The boom of a glass lifter hinges on a 30 mm pin that lies below it. Design the side plate that joins pin and boom; there is one on each side, so 300 a year.

All places are from the pin's axis, along the boom and square to it. The boom is a tube 120.65 wide and 114.3 high, its centreline 150 above the pin. The plates lie flat on its sides and straddle the mast head, which is 120 wide.

Each plate also holds a 20 mm actuator pin at 140 ahead and 50 up, an M8 screw for the hinge pin's keeper at 40 straight up, and, in the left plate, an M5 screw for cable clips at 117 ahead and 12 up. The lift actuators push the boom up, away from the hinge, with up to 40 kN, shared by both plates. The boom swings from −15° to +65° outdoors.

Each plate passes 20 kN from tube to pin. In 7.94 mm S355 the pin bears with 20,000 / (30 × 7.94) = 84 MPa, so the plate needs no extra boss.

The shape is a triangle. Its top edge lies on the tube's centreline and is 353 mm long between its rounded corners, which gives a long seam on the tube's side, away from its corners. The lower corner is rounded by 85 mm about the pin, so 70 mm of plate surrounds the hole on the side where the pin presses. The front edge slopes up past the actuator pin, which sits inside the same plate.

The plate is laser-cut. Both pin holes are finished in line with the opposite plate after welding, since two plates bored singly would not line up. The M8 and M5 holes are tapped.

CAD program (CadQuery, mm):

```python
"""Cheek."""

import cadquery as cq

T8 = 7.94
AXIS = 150
KEEPER = 40
TELESCOPE_BASE = (140, 50)
CHEEK_SCREW = (117, 12)


def make_cheek():
    return (
        cq.Workplane("XY")
        .polyline([(-85, AXIS), (-85, -185), (305, AXIS)])
        .close()
        .extrude(T8)
        .edges("|Z and <Y")
        .fillet(85)
        .edges("|Z and >Y")
        .fillet(10)
        .faces(">Z")
        .workplane(origin=(0, 0, 0))
        .pushPoints([(0, 0)])
        .hole(30)
        .pushPoints([TELESCOPE_BASE])
        .hole(20)
        .pushPoints([(0, KEEPER)])
        .hole(8)
        .pushPoints([CHEEK_SCREW])
        .hole(5)
    )


result = make_cheek()
```
